This cover closes the outer side of a hub-motor wheel and carries its outer bearing. It turns with the wheel.

Datum is the drum's outer face, with outward positive. The steel drum is 176 mm outside and 152 mm in the bore, with eight M4 holes, 9 mm deep, on a 164 mm circle. The 6005 bearing (47 mm outside, 12 mm wide) sits from +3 to +15, where the fixed shaft ends. An encoder ring, 62 mm outside, is bonded to the cover's inner side at +3. Inside the drum, the windings reach 63 mm radius and rise to -1.5; magnets and stator teeth outside them end at -6.5. An O-ring of 149.6 × 1.5 seals the bore.

The bearing carries 710 N, and three times that over kerbs. The floor is wet. Nothing may stand beyond +25. Yearly need: 2,000.

Bearing and drum must share one axis, so I turn the spigot and the bearing seat together from 6061-T6, then drill and anodise. At 2,000 a year a casting would still need the same turning.

The spigot is 151.94 mm in diameter and 6 mm long, ending 0.5 mm short of the magnets. Its inside is cleared to 66 mm radius, 3 mm outside the windings. The O-ring groove leaves 1.2 mm for the 1.5 mm cord, a squeeze of 20 %.

The bearing seat is 46.98 mm for a light press, with a shoulder behind it at +15. Round it stands a hub that tapers from 60 mm at the disc to 58 mm at its end, which leaves at least 6 mm of wall round the seat. The hub is closed by a 4 mm end and stops at +23, so no water reaches the bearing from outside.

The rim is 5 mm thick under the eight screws, and the raised disc inside it is 6 mm. The hub's face has three small blind holes.

CAD program (build123d, mm):

```python
"""Outer wheel cover."""

import math
from build123d import *

DRUM_D = 176
DRUM_BORE = 152
COVER_PCD = 164
RIM_T, DISC_D, DISC_T, HUB_D, HUB_T = 5, 140, 9, 58, 23
CAP_PCD, CAP_HOLE = 42, (3, 2)  # three blind holes in the outer cover's hub
BEARING_GRIP = 0.02
SEAL_D = 40  # bore of the room behind the bearing; no seal sits in this cover
WHEEL_BEARING = (25, 47, 12, 32)


def outline(corners, plane=Plane.XY, grow=0):
    """A closed sketch through corners (u, v) or (u, v, radius), moved outward by grow."""
    spots = [Vector(c[0], c[1]) for c in corners]
    hand = math.copysign(1, sum(a.cross(b).Z for a, b in zip(spots, spots[1:] + spots[:1])))
    runs = []
    for k, corner in enumerate(corners):
        come, go = (spots[k] - spots[k - 1]).normalized(), (spots[(k + 1) % len(spots)] - spots[k]).normalized()
        turn = math.atan2(come.cross(go).Z, come.dot(go))
        tip = spots[k] + (come + go).cross(Vector(0, 0, hand)) * (grow / (1 + math.cos(turn)))
        radius = corner[2] + grow * hand * math.copysign(1, turn) if len(corner) > 2 and corner[2] else 0
        leg = max(radius, 0) * math.tan(abs(turn) / 2)
        runs.append((tip - come * leg, tip + go * leg, come))
    edges = []
    for (start, end, way), following in zip(runs, runs[1:] + runs[:1]):
        if (end - start).length > 1e-6:
            edges.append(Edge.make_tangent_arc(start, way, end))
        if (following[0] - end).length > 1e-6:
            edges.append(Edge.make_line(end, following[0]))
    face = Face(Wire(edges))
    return plane * (face if face.normal_at().Z > 0 else -face)


def turned(profile):
    """A body of revolution about z through corners (radius, z)."""
    return Solid.revolve(outline(profile, Plane.XZ), 360, Axis.Z)


def bores(places, d, depth, above=1.0, point=False):
    """Holes from each place down its z; a blind one ends in the drill's point."""
    drill = turned([(0, above), (d / 2, above), (d / 2, -depth), (0, -depth - 0.3 * d * point)])
    return [place * drill for place in places]


def cut(*tools):
    """Takes bodies, or lists of them, from the piece in hand."""
    add([one for tool in tools for one in (tool if isinstance(tool, list) else [tool])], mode=Mode.SUBTRACT)


def holes(d, spots, plane=Plane.XY, reach=12):
    """Through holes in the piece in hand, square to a plane."""
    cut(bores([plane.location * Pos(spot) for spot in spots], d, reach, reach))


def ring_of(count, diameter, z=0, first=0):
    return [Rot(0, 0, first + 360 * k / count) * Pos(diameter / 2, 0, z) for k in range(count)]


CLEAR = {3: 3.4, 4: 4.5, 5: 5.5, 6: 6.6, 8: 9}
COVER_HOLES, CAP_HOLES = ring_of(8, COVER_PCD, first=10), ring_of(3, CAP_PCD, HUB_T, -20)
SPIGOT_LONG, RECESS = 6, (66, 3)
RING_GROOVE = (DRUM_BORE / 2 - 1.2, -4.2, -2.2)  # for an O-ring of 1.5


def wheel_cover(thick, floor):
    """On the face of the drum; floor gives the corners of the hub and its closed end."""
    spigot, seat, deep = DRUM_BORE / 2 - 0.03, WHEEL_BEARING[1] / 2 - BEARING_GRIP / 2, RECESS[1] + WHEEL_BEARING[2]
    root, low, high = RING_GROOVE
    rim, disc = DRUM_D / 2 - 0.3, DISC_D / 2
    with BuildPart() as cover:
        add(turned([(RECESS[0], -SPIGOT_LONG), (spigot - 0.5, -SPIGOT_LONG), (spigot, 0.5 - SPIGOT_LONG), (spigot, low), (root, low), (root, high), (spigot, high), (spigot, 0),
                    (rim, 0), (rim, RIM_T, 1), (disc + 1.5, RIM_T), (disc, thick, 1.5), *floor,
                    (SEAL_D / 2, deep), (seat, deep), (seat, RECESS[1] + 0.5), (seat + 0.5, RECESS[1]), RECESS]))
        holes(CLEAR[4], [hole.position for hole in COVER_HOLES])
    return cover.part


with BuildPart() as cover:
    add(wheel_cover(DISC_T, [(HUB_D / 2 + 1, DISC_T, 1), (HUB_D / 2, HUB_T, 3), (0, HUB_T), (0, HUB_T - 4), (SEAL_D / 2, HUB_T - 4)]))
    cut(bores(CAP_HOLES, *CAP_HOLE, point=True))

result = cover.part
```
